Plumbers carry a petrol blowtorch, up to about 3 kg filled, by this upright grip behind the tank.

- Held between two flat metal eyes, 79.5 mm apart face to face, each with a flat about 18.7 mm across.
- An M5 bolt runs through eyes and grip along the grip's axis and clamps them.
- The tank's wall is 44.5 mm from that axis. A gloved hand needs at least 24 mm between grip and wall.
- Takes 60 N up or sideways from the hand.
- Must stay comfortable to hold while the tank and its metal posts are warm.
- Sees rain, petrol drips and knocks.
- 4,000 a year.

Wood conducts little heat, so the hand stays comfortable between warm posts. Beech is hard, close-grained and turns cleanly. The grain runs along the axis, in line with the bolt's clamping. Black enamel keeps out rain and petrol.

The clearance allows a radius of 20.5 mm. I make the body 32 mm across with a small bead at mid-length, 34.3 mm at its crest. The bead leaves 27.3 mm to the tank. From there the grip narrows to 19.5 mm towards each end.

The end faces are 18.1 mm across, so they lie wholly on the eyes' flats. The bore is 5.5 mm, straight through, which leaves 6.3 mm of wood around the bolt at the ends.

The model, in FreeCAD:

```python
"""Grip."""

import math

import FreeCAD as App
import Part
from FreeCAD import Vector

POST_SPAN = 87
EYE_T = 7.5
GRIP_END_D, GRIP_D, GRIP_RING_W = 19.5, 32, 5.5
GRIP_BEAD_D, GRIP_BEAD_W = 34.5, 5
BOLT_HOLE = 5.5
GRIP_L = POST_SPAN - EYE_T


def turned(*points):
    """Revolves corners (diameter, height) about z; a third number rounds the corner."""
    corners = [Vector(p[0] / 2, 0, p[1]) for p in points]
    edges = []
    start = corners[0]
    for before, p, corner, after in zip(corners, points[1:], corners[1:], corners[2:] + corners[:1]):
        if len(p) == 3:
            size = p[2]
            back = (before - corner).normalize()
            ahead = (after - corner).normalize()
            angle = back.getAngle(ahead) / 2
            reach = size / math.tan(angle)
            middle = corner + (back + ahead).normalize() * (size / math.sin(angle) - size)
            stop, leave = corner + back * reach, corner + ahead * reach
            edges.append(Part.LineSegment(start, stop).toShape())
            edges.append(Part.Arc(stop, middle, leave).toShape())
            start = leave
        else:
            edges.append(Part.LineSegment(start, corner).toShape())
            start = corner
    edges.append(Part.LineSegment(start, corners[0]).toShape())
    section = Part.Face(Part.Wire(edges))
    return section.revolve(Vector(0, 0, 0), Vector(0, 0, 1), 360)


end, ring, bead = GRIP_L / 2, GRIP_L / 2 - GRIP_RING_W, GRIP_BEAD_W / 2
half = [(GRIP_D, bead), (GRIP_D - 1, bead + 7, 30), (GRIP_END_D, ring - 9, 25), (GRIP_END_D, ring - 3.5), (GRIP_END_D + 1.2, ring - 1.5, 1.5),
        (GRIP_END_D - 1.4, ring), (GRIP_END_D + 2, (ring + end) / 2, 4), (GRIP_END_D - 1.4, end), (0, end)]
grip = turned(*[(p[0], -p[1], *p[2:]) for p in half[::-1]], (GRIP_BEAD_D + 1.5, 0, 3), *half)
bore = [Part.makeCylinder(BOLT_HOLE / 2, end, Vector(0, 0, 0), Vector(0, 0, z)) for z in (1, -1)]

result = grip.cut(bore)
Part.show(result)
```
